Three nested coil springs help a robot's shoulder to carry its arm. A rod pulls this part against their ends and squeezes them inside a can.

Datum: the rod's shoulder, with the springs on its forward side.

- Rod: Ø40, with an M20 stub that reaches 42 mm behind the shoulder. An 18 mm high nut goes on the stub.
- Springs, outside / inside diameter: 216 / 172, 164 / 130 and 122 / 96 mm. All have the same length. Their far seats are stepped 0, 5 and 10 mm forward, in that order.
- Each spring must stay centred and clear of the next.
- Pull: up to 28.7 kN, cycling with every arm movement. The springs take about 50, 31 and 19% of it, from the outside in.
- Can bore: Ø232, but Ø220 in its rear mouth, where the part stands when the arm is upright. The part must not touch either.
- 3,000 a year.

Equal springs on a stepped far seat need the same steps here, so the seats stand at 0, 5 and 10 mm. Each step also centres a spring from inside: Ø170, Ø128 and Ø94 leave 1 mm all round under the three bores. One turned piece of C45 does all of this, cut from a sawn slug and blackened.

The disc is Ø216, as wide as the outer spring. It stays 8 mm clear of the can's Ø232 bore, but only 2 mm clear of the Ø220 mouth. It is 20 mm thick, which with the 18 mm nut uses 38 of the stub's 42 mm. Counting only that disc, the springs bend it with about 48 MPa, averaged across a diameter. Under the nut, whose face may be as small as Ø27.7, the springs' pull alone makes up to 120 MPa.

A Ø42 recess, 16 mm deep, takes the end of the rod. The rod's shoulder lands on the recess floor, so the nut clamps steel on steel and the joint does not work loose as the load cycles.

The model, in FreeCAD:

```python
"""Balancer piston."""

import FreeCAD as App
import Part
from FreeCAD import Vector

LEAD = 0.5


def steps(start, *lands, bore=False, lead=LEAD):
    """The outline of a stepped shaft or bore from (diameter, end) of each land, every outer corner chamfered."""
    way, points = -1 if bore else 1, []
    for k, (d, end) in enumerate(lands):
        first = k == 0 or way * (d - lands[k - 1][0]) > 2 * lead
        last = k == len(lands) - 1 or way * (d - lands[k + 1][0]) > 2 * lead
        ramp = 2 if abs(d - lands[k - 1][0]) <= 2 * lead else 0
        points += [(d / 2 - way * lead, start), (d / 2, start + lead)] if first else [(d / 2, start + ramp)]
        points += [(d / 2, end - lead), (d / 2 - way * lead, end)] if last else [(d / 2, end)]
        start = end
    return points


def bores(start, *lands):
    return steps(start, *lands, bore=True)


PISTON_T = 20
outside = steps(-PISTON_T, (216, 0), (170, 5), (128, 10), (94, 16), lead=1)
inside = bores(-PISTON_T, (20.5, 0), (42, 16))  # a step centres each spring


def half_section(outside, inside):
    points = [Vector(r, 0, z) for r, z in [*outside, *inside[::-1]]]
    return Part.Face(Part.makePolygon([*points, points[0]]))


piece = half_section(outside, inside).revolve(Vector(0, 0, 0), Vector(0, 0, 1), 360)

result = piece
Part.show(result)
```
